- Holds a coupling's driving dog against one wall of its plastic pocket, so that an encoder follows its motor without play. Datum: the middle of the spring on the dog's face.
- Room: 0.86 mm between dog and pocket wall, 10.7 mm long, 3 mm deep.
- Force wanted: about 10 N on the dog, which slides along it by tenths of a millimetre.
- Anchor: a 1 mm hole in the pocket's floor, 4.1 mm along from the datum and 0.67 mm off the dog's face, 1.6 mm deep.
- 95 °C, up to 3000 rpm, for the motor's life.
- Two in each motor: 60,000 a year.

Ten newtons in 0.86 mm of room leaves space for a leaf, not a coil. It is blanked from hard 301 strip, 0.25 mm thick, and bent once.

The leaf is a shallow V with a round crown. The crown bears on the dog, where a 3.25 mm outer radius lets it slide without digging in. The two 4.2 mm legs rest on the pocket wall, 9.2 mm apart. At 2.4 mm wide the stiffness is 48 × 190,000 × 0.0031 / 9.2³ = 36 N/mm, so 10 N takes 0.28 mm. The leaf is bent that much further than it sits: free, it stands 1.14 mm high. The program draws it as it sits, 0.86 mm high, and a leaf made to that shape would not press on the dog at all. The stress is about 920 MPa, which only hard-rolled strip bears.

A tang, 1 mm wide and 1.5 mm long, stands off one leg's edge and is pressed into the hole. The other leg is free to spread as the leaf flattens.

CAD program (CadQuery, mm):

```python
"""Coupling spring, drawn as it sits under load, not free.

A leaf whose crown bears on the dog at y = 0; a tang on one leg is pressed into the pocket's floor.
z runs toward that floor, from the leaf's edge nearer the pocket's mouth.
"""

import math
import cadquery as cq

LEAF_T = 0.25
LEAF_W = 2.4
LEAF_LEG = 4.2
LEAF_R = 3
LEAF_BEND = 16
TANG_W, TANG_L = 1, 1.5


def polar(r, angle):
    return r * math.cos(math.radians(angle)), r * math.sin(math.radians(angle))


LEAF_HALF = LEAF_BEND / 2


def leaf_point(side, along, deep):
    """So far along a leg from the bend, and so deep under the face that bears on the dog."""
    across, down = polar(LEAF_R + LEAF_T - deep, LEAF_HALF)[::-1]
    run, rise = polar(along, LEAF_HALF)
    return side * (across + run), LEAF_R + LEAF_T - down + rise


leaf = (
    cq.Workplane("XY")
    .moveTo(*leaf_point(-1, 0, 0))
    .threePointArc((0, 0), leaf_point(1, 0, 0))
    .lineTo(*leaf_point(1, LEAF_LEG, 0))
    .lineTo(*leaf_point(1, LEAF_LEG, LEAF_T))
    .lineTo(*leaf_point(1, 0, LEAF_T))
    .threePointArc((0, LEAF_T), leaf_point(-1, 0, LEAF_T))
    .lineTo(*leaf_point(-1, LEAF_LEG, LEAF_T))
    .lineTo(*leaf_point(-1, LEAF_LEG, 0))
    .close()
    .extrude(LEAF_W)
)

tang = (
    cq.Workplane("XY")
    .workplane(offset=LEAF_W)
    .polyline([
        leaf_point(-1, LEAF_LEG - TANG_W, 0),
        leaf_point(-1, LEAF_LEG, 0),
        leaf_point(-1, LEAF_LEG, LEAF_T),
        leaf_point(-1, LEAF_LEG - TANG_W, LEAF_T),
    ])
    .close()
    .extrude(TANG_L)
)

result = leaf.union(tang)
```
